A toy quadcopter is switched on from below, through its belly. This part carries the finger's push up to a small switch on the circuit board. Heights count from the upper end of its guide.

- Guide: a round bore in the belly cover, 3.4 mm wide at the top and 3.2 mm at its lower end, 10.6 mm down.
- Switch: a 1.5 mm knob whose tip is 1.9 mm up; it moves 0.2 mm and takes 1.5 N. The switch's body begins 2.3 mm up and must not be pressed.
- The floor is 17 mm down, and a landing must not press the button.
- It is dropped in from above before the cover closes, and must not fall out afterwards.
- At rest it must not load the switch.
- 200,000 a year.

The push is only 1.5 N, so this is a plain moulded ABS pin, shaped for assembly. The shaft tapers from 3.05 mm to about 2.85 mm, following its guide with some 0.17 mm of play a side, and the taper doubles as draft.

A 4 mm flange, 1 mm thick, rests on the guide's upper end and overlaps the bore by 0.3 mm all round. That keeps the button in once the cover is closed. On the flange a 1.8 mm spigot rises to 1.5 mm, which leaves 0.4 mm to the knob at rest. Pressed home, after 0.6 mm, the spigot is still 0.2 mm short of the switch's body.

The lower end stands 1.2 mm out of the guide with a rounded edge: enough for a fingertip, and still 5.2 mm above the floor.

CAD program (CadQuery, mm):

```python
"""Power button. Here z counts from the floor; the guide's upper end, the brief's zero, is at SEAM_Z."""

import math
import cadquery as cq

DRAFT = 1  # on plastic walls
WALL = 1
SEAM_Z = 17
BOARD_Z = 20.5
BUTTON_Z = 5.2
BUTTON_D = 3
BUTTON_FLANGE_D = 4
BUTTON_PLAY = 0.4
SWITCH_H = 1.6
SWITCH_KNOB_D = 1.5


def lean(height, angle=DRAFT):
    return height * math.tan(math.radians(angle))


def post(d, z0, z1, angle=DRAFT):
    """A round boss or core pin, d across at z0, drafted toward z1."""
    end_r = d / 2 - lean(abs(z1 - z0), angle)
    return (
        cq.Workplane("XZ")
        .polyline([(0, z0), (d / 2, z0), (end_r, z1), (0, z1)])
        .close()
        .revolve(360, (0, 0, 0), (0, 1, 0))
    )


result = (
    post(BUTTON_D + 0.05, SEAM_Z, BUTTON_Z, DRAFT / 2)
    .edges("<Z")
    .fillet(0.6)
    .union(post(BUTTON_FLANGE_D, SEAM_Z, SEAM_Z + WALL))
    .union(post(SWITCH_KNOB_D + 0.3, SEAM_Z + WALL, BOARD_Z - SWITCH_H - BUTTON_PLAY))
)
```
